Eight identical posts hold the roof of a quadcopter frame 30 mm above its floor, measured face to face. That comes to 24,000 posts a year.

Floor and roof are flat sheets, 2 mm thick. An M3 screw, 8 mm long under the head, comes through each of them into the post's ends, on the post's axis. Owners open the frame often, so the threads must last.

Next to some posts an arm is slid out for repair; its edge passes 3.5 mm from the post's axis. The roof presses down with up to 23 N in flight, and any one post should be able to take all of it. The frame lives outdoors in damp grass. Every gram counts.

Threads that are opened often need metal, and weight rules out steel, which is almost three times as dense. I turn the post from 6061-T6 bar and anodise it against damp.

The ends are 6 mm in diameter, which leaves 0.5 mm to the passing arm. A screw reaches 6 mm into the post, so each end is tapped M3 to 8 mm, with the core drilled to 10 mm. About 9 mm of solid metal remains between the two drill points.

Between the threaded ends the post is waisted to 5 mm. The taper finishes 8 mm from each face, where the thread stops, so no thread lies in the 5 mm waist. The waist saves about 0.35 g a post. The weakest ring, where the thread ends, is 5 mm outside and 3 mm inside. It has 12.6 mm², so 23 N makes only 1.8 MPa.

A 0.3 mm lead-in at each thread helps the screw to start, and the outer edges are broken by 0.2 mm.

The part in CadQuery (millimetres):

```python
"""Standoff. Waisted, and tapped M3 at both ends."""

from math import radians, tan
import cadquery as cq

EDGE = 0.3  # lead-in chamfer at the mouth of each thread
STANDOFF_L = 30
STANDOFF_D = 6
STANDOFF_WAIST_D = 5
STANDOFF_END_L = 7
STANDOFF_TAPER_L = 1
STANDOFF_EDGE = 0.2
THREAD_D = 3
THREAD_PITCH = 0.5
THREAD_L = 8
CORE_L = 10
DRILL_POINT = 140

end, waist, thread, core = STANDOFF_D / 2, STANDOFF_WAIST_D / 2, THREAD_D / 2, (THREAD_D - THREAD_PITCH) / 2
point = core / tan(radians(DRILL_POINT / 2))
half = (
    cq.Workplane("XZ")
    .polyline([
        (thread + EDGE, 0), (end - STANDOFF_EDGE, 0), (end, STANDOFF_EDGE), (end, STANDOFF_END_L),
        (waist, STANDOFF_END_L + STANDOFF_TAPER_L), (waist, STANDOFF_L / 2), (0, STANDOFF_L / 2),
        (0, CORE_L + point), (core, CORE_L), (core, THREAD_L), (thread, THREAD_L), (thread, EDGE),
    ])
    .close()
    .revolve(360, (0, 0, 0), (0, 1, 0))
)
standoff = half.union(half.mirror("XY", (0, 0, STANDOFF_L / 2)), clean=False)

result = standoff
```
